- This piece covers the cooling inlet under the nose of a survey aircraft that runs on grass. It must stop grass and stones above 3 mm and leave at least 700 mm² open, seen from below.
- Datum: centre of the inlet, an opening 30 mm long and 60 wide with 10 mm corners.
- The belly skin is in two halves that meet on the centre line. Behind the inlet this piece also has to back that seam.
- Neighbours inside the skin: a bulkhead 22 mm ahead of the datum and another 73 mm behind.
- Shape of the skin: it drops 0.69 mm per mm aft up to the datum, then levels out evenly until 80 mm behind it. From the centre line it rises 3° to each side.
- Headroom above the skin: 15 mm.
- Dry weather, dust, summer sun.
- Needed: 150 a year.

The skin here curves lengthwise and is veed across, and the piece needs fine slots as well. Printed in nylon powder, it gets all of that without a tool, which suits 150 a year.

The plate is 4 mm thick and follows the inside of the skin with a 0.15 mm glue line. It measures 42 x 80 mm in plan, so it laps the opening by 6 mm at front and rear and by 10 mm at the sides.

Fifteen slots of 2 mm run fore and aft, with 2 mm bars between them. A 3 mm stone cannot pass. The slots give 15 x 2 x 30 = 900 mm², of which the opening's round corners hide about 40.

From the plate a tongue 24 mm wide runs aft along the seam and ends 2 mm short of the rear bulkhead. One piece therefore covers the inlet and backs the joint behind it.

The part in build123d (millimetres):

```python
"""Chin grille. Keeps stones and grass out of the inlet, and laps the seam as far as the nose former, the bulkhead behind it.

Drawn in the aircraft's frame, X aft and Z up: the centre of the inlet lies at x = 185, y = 0, where the outside of the skin is at z = -77.4.
"""

import math
from build123d import *

HULL_WALL = 1.5
GLUE = 0.15  # bond line between a skin and what it covers
PLY = 4
HULL_FROM = 154
HULL_TO = 1640
DECK_LINE = [(HULL_FROM, 45, 0), (436, 72, 40), (530, 102, 50), (660, 98, 60), (840, 80, 60), (HULL_TO, 68, 0)]
BELLY_Z, SKID_Z = -105, -8  # depth of the fuselage
KEEL_LINE = [(HULL_FROM, -56, 0), (225, BELLY_Z, 40), (700, BELLY_Z, 120), (1480, SKID_Z, 50), (HULL_TO, SKID_Z, 0)]
CROWN = math.tan(math.radians(3))  # draft of deck and belly from the seam
STATIONS = [*range(105, 905, 20), *range(905, 1720, 40)]  # they run on past both ends, as the tool does
CHIN_INLET = (185, 30, 60)  # x, length, width: cooling air for controller and packs
GRILLE, GRILLE_SLOTS, GRILLE_SLOT = (42, 80, 4), 15, 2
SEAM_STRIP = (24, 1.4)
NOSE_FORMER_X = 260


def faired(line, x):
    """The size that a fuselage line has at x."""
    slope = (line[1][1] - line[0][1]) / (line[1][0] - line[0][0])
    size = line[0][1] + slope * (x - line[0][0])
    for (knee, here, blend), (end, there, _) in zip(line[1:], line[2:]):
        turn, past = (there - here) / (end - knee) - slope, x - knee
        size += turn * (max(past, 0) if abs(past) > blend else (past + blend) ** 2 / (4 * blend))
        slope += turn
    return size


def rise(line, x):
    return faired(line, x + 0.5) - faired(line, x - 0.5)


def inset_line(line, x, inset):
    return faired(line, x) + inset * math.hypot(1, rise(line, x))


def band(line, ends, half, low, high):
    """A layer along deck or keel, between two heights outside its skin."""
    out, sections = 1 if line == DECK_LINE else -1, []
    for x in [x for x in STATIONS if ends[0] - 60 < x < ends[1] + 60]:
        under, over = sorted(inset_line(line, x, out * height) for height in (low, high))
        drop = out * half * CROWN
        corners = [(-half, under - drop), (0, under), (half, under - drop), (half, over - drop), (0, over), (-half, over - drop)]
        sections.append(Wire.make_polygon([(x, y, z) for y, z in corners]))
    return Solid.make_loft(sections)


LINING = HULL_WALL + GLUE  # how far inside the skin a lining lies

(x, length, width), rear = CHIN_INLET, NOSE_FORMER_X - PLY
with BuildPart() as grille:
    add(band(KEEL_LINE, (x - length, rear), GRILLE[1], -LINING - GRILLE[2], -LINING))
    with BuildSketch(Plane.XY.offset(-150)):
        with Locations((x, 0)):
            RectangleRounded(*GRILLE[:2], 4)
            Rectangle(rear - x, SEAM_STRIP[0], align=(Align.MIN, Align.CENTER))
            with GridLocations(0, width / GRILLE_SLOTS, 1, GRILLE_SLOTS):
                Rectangle(length, GRILLE_SLOT, mode=Mode.SUBTRACT)
    extrude(amount=150, mode=Mode.INTERSECT)

result = grille.part
```
